A drone's rotor shaft turns at 6,000 rpm in two ball bearings. When the rotor pushes downward, something must keep the shaft from sliding down through them. That is this part's job, and it also stops the pitch slider above it.

- Shaft: 6 mm, hardened, ground and smooth.
- It rests on the upper bearing, 6 x 13 x 5 mm, whose inner ring is about 8.2 mm across. The outer ring and its housing end at the same height and stand still.
- The slider must come to rest 6.5 mm above the bearing.
- Downward thrust reaches 26 N, and the force that holds the blades' pitch can push the shaft down with 40 N more. A stalled servo can press the slider down with 150 N.
- It must come off for service.

The yearly need is 120.

A round part on a round shaft is turned. In 6061-T6 it is bored, reamed to 6 mm and parted off in one go, then faced and tapped across in a jig.

The underside has a nose 8 mm across and 0.5 mm high. Only the nose touches, and only the inner ring, so the collar spins clear of the outer ring and housing.

The overall height of 6.5 mm makes the top face the slider's stop. The servo's 150 N passes straight down through the collar into the bearing. With the thrust that is 176 N on 22 mm² of nose, or 8 MPa.

In flight an M3 set screw therefore holds only the thrust and the pitch force, 66 N in all, by friction, and the shaft has no flat or groove. With an outside diameter of 12 mm, the wall gives that screw 3 mm of thread.

The part in build123d (millimetres):

```python
"""Shaft collar."""

from build123d import *

SHAFT_D = 6
NOSE_D = 8
COLLAR_D, COLLAR_H, COLLAR_NOSE, COLLAR_EDGE = 12, 6.5, 0.5, 0.3


def figure(points, plane=Plane.XY, radius=0):
    """A flat outline through the points, its corners rounded."""
    area = sum(a[0] * b[1] - a[1] * b[0] for a, b in zip(points, points[1:] + points[:1]))
    with BuildSketch(plane) as sketch:
        Polygon(*(points if area > 0 else points[::-1]), align=None)
        if radius:
            fillet(sketch.vertices(), radius)
    return sketch.sketch


def posts(points, d, span, plane=Plane.XY, mode=Mode.ADD):
    """Round bosses at the points, between two heights over the plane."""
    with Locations(*[plane.location * Pos(x, y, sum(span) / 2) for x, y in points]):
        Cylinder(d / 2, abs(span[1] - span[0]), mode=mode)


def bores(points, d, span, plane=Plane.XY):
    posts(points, d, span, plane, Mode.SUBTRACT)


def turned(profile):
    """Revolves a half section of (radius, height) about z."""
    revolve(figure(profile, Plane.XZ), Axis.Z)


ALONG_X = Plane.YZ  # points are (y, z)

r = COLLAR_D / 2
with BuildPart() as collar:
    turned([(SHAFT_D / 2, 0), (NOSE_D / 2, 0), (NOSE_D / 2, COLLAR_NOSE), (r, COLLAR_NOSE), (r, COLLAR_H - COLLAR_EDGE), (r - COLLAR_EDGE, COLLAR_H), (SHAFT_D / 2, COLLAR_H)])
    bores([(0, (COLLAR_H + COLLAR_NOSE) / 2)], 3, (0, r), ALONG_X)

result = collar.part
```
